The upper eye of a robot's spring strut, 12 mm wide with a 13 mm bore, hangs on a 10 mm steel pin, which measures 9.96 mm, between two plates 68.8 mm apart. One of these pieces on each side must keep the eye in the middle and let it swing through 15 degrees on the pin without grease, in wet and grit, while the strut pushes with up to 2.5 kN. Eight go into each robot, so the shop makes 3,200 a year.

Spacer and bearing can be one piece if the material slides on steel unlubricated and hardly swells in water. Acetal does both and turns cleanly, so each piece is turned, drilled and parted off the bar.

A spigot goes into the eye from each side. At 13.08 mm it is a light press fit in the 13 mm bore, so the spacer stays with the strut during assembly, and a 0.5 mm chamfer starts it. It is 5.8 mm long, which leaves 0.4 mm between the two in the middle, so that both shoulders seat. The bore is drilled to 10.1 mm, because the press closes it within the eye by about 0.08 mm; the 10.02 mm left there turn on the 9.96 mm pin with 0.06 mm of play. Under 2.5 kN the two spigots bear on it with 2,500 / (11.6 × 10) = 22 MPa, which acetal stands for short knocks.

The body is 16 mm thick, enough for a shoulder against the eye's face, and 28.2 mm long. Eye and two spacers then fill all but 0.4 mm of the gap, so the strut swings freely without rattling sideways.

The part in CadQuery (millimetres):

```python
"""Strut spacer. Its shoulder lies on z = 0, and its spigot points up."""

import cadquery as cq

LEAD_IN = 0.5  # chamfer at the tip of the spigot
BUSH_FLANGE_T = 1
ARM_W = 66
STRUT_EYE_W = 12
STRUT_PIN_D = 10
STRUT_EYE_BORE = 13
ARCH_GAP = ARM_W + 2 * BUSH_FLANGE_T + 0.8
STRUT_SPACER = (16, STRUT_PIN_D + 0.1, (ARCH_GAP - STRUT_EYE_W) / 2 - 0.2)  # outside, bore, length
STRUT_SPIGOT = (STRUT_EYE_BORE + 0.08, STRUT_EYE_W / 2 - 0.2)  # pressed into the damper's eye, the spacers are its bushes


(outer, bore, length), (spigot, depth) = STRUT_SPACER, STRUT_SPIGOT

result = (
    cq.Workplane("XY")
    .circle(outer / 2)
    .extrude(-length)
    .faces(">Z")
    .workplane()
    .circle(spigot / 2)
    .extrude(depth)
    .faces(">Z")
    .edges()
    .chamfer(LEAD_IN)
    .faces(">Z")
    .workplane()
    .hole(bore)
)
```
